This is the pressure wall round the electronics of a small underwater vehicle, for 50 m (0.5 MPa) and ten vehicles a year; it sits high up, so every gram in it costs stability. Two end flanges stand with their lips 318 mm apart. Each has a plug of 103.7 mm, 19 mm long, with two 2.5 mm O-rings in grooves 100 mm across, centred 4.5 and 10.5 mm in from the lip. At the rear a 100.6 mm disc follows the plug, from 19 to 23 mm in; everything else inside passes 99.5 mm. Outside, the cradles are bored to 115.5, and the wall slides through them when the housing is opened. Our lathe takes 250 mm at most.

Cast acrylic tube of 4.5 x 4 inches (114.3 x 101.6 mm) goes through the cradles even at its largest, 115.1, and weighs 0.8 kg at this length. Aluminium of the same size would weigh 1.8 kg.

Its bore is good to only 2.1 mm, too rough for a seal. So each end is bored to 104 mm for 23 mm, which squeezes the O-rings by 20% and takes the 100.6 disc as well. The piece is too long for the lathe; it is sawn, then faced and bored upright on the mill.

Ramps of 30° at the mouths let the O-rings ride in without being cut. The bores run out inside at the same slope, and the outer edges have a 0.5 mm chamfer.

The thinnest tube leaves 4.75 mm of wall at the bored ends: 0.5 x 113.5 / (2 x 4.75) = 6 MPa. That is little for acrylic, but under outside pressure the tube buckles long before it is crushed. Taken as 4.75 mm thick over its whole length, with a modulus of 3000 MPa, it buckles at 2.6 x 3000 x (4.75 / 113.5)^2.5 / (318 / 113.5 - 0.45 x (4.75 / 113.5)^0.5) = 1.0 MPa, twice the load. A pressure test has to confirm it.

The part in CadQuery (millimetres):

```python
"""Tube."""

from math import radians, tan
import cadquery as cq

HOUSING_D, TUBE_WALL, SEAL_BORE, SEAL_DEPTH = 114.3, 6.35, 104, 23
TUBE_LENGTH = 318
TUBE_CHAMFER = 0.5
SEAL_LEAD_IN = 0.8
RAMP = 30


def turned(corners):
    """A solid of revolution about z, from corners (r, z)."""
    return cq.Workplane("XZ").polyline(corners).close().revolve(360, (0, 0, 0), (0, 1, 0))


raw, seal = HOUSING_D / 2 - TUBE_WALL, SEAL_BORE / 2
end = [
    (raw, SEAL_DEPTH + (seal - raw) / tan(radians(RAMP))),
    (seal, SEAL_DEPTH),
    (seal, SEAL_LEAD_IN / tan(radians(RAMP))),
    (seal + SEAL_LEAD_IN, 0),
    (HOUSING_D / 2 - TUBE_CHAMFER, 0),
    (HOUSING_D / 2, TUBE_CHAMFER),
]

result = turned(end + [(r, TUBE_LENGTH - z) for r, z in reversed(end)])
```
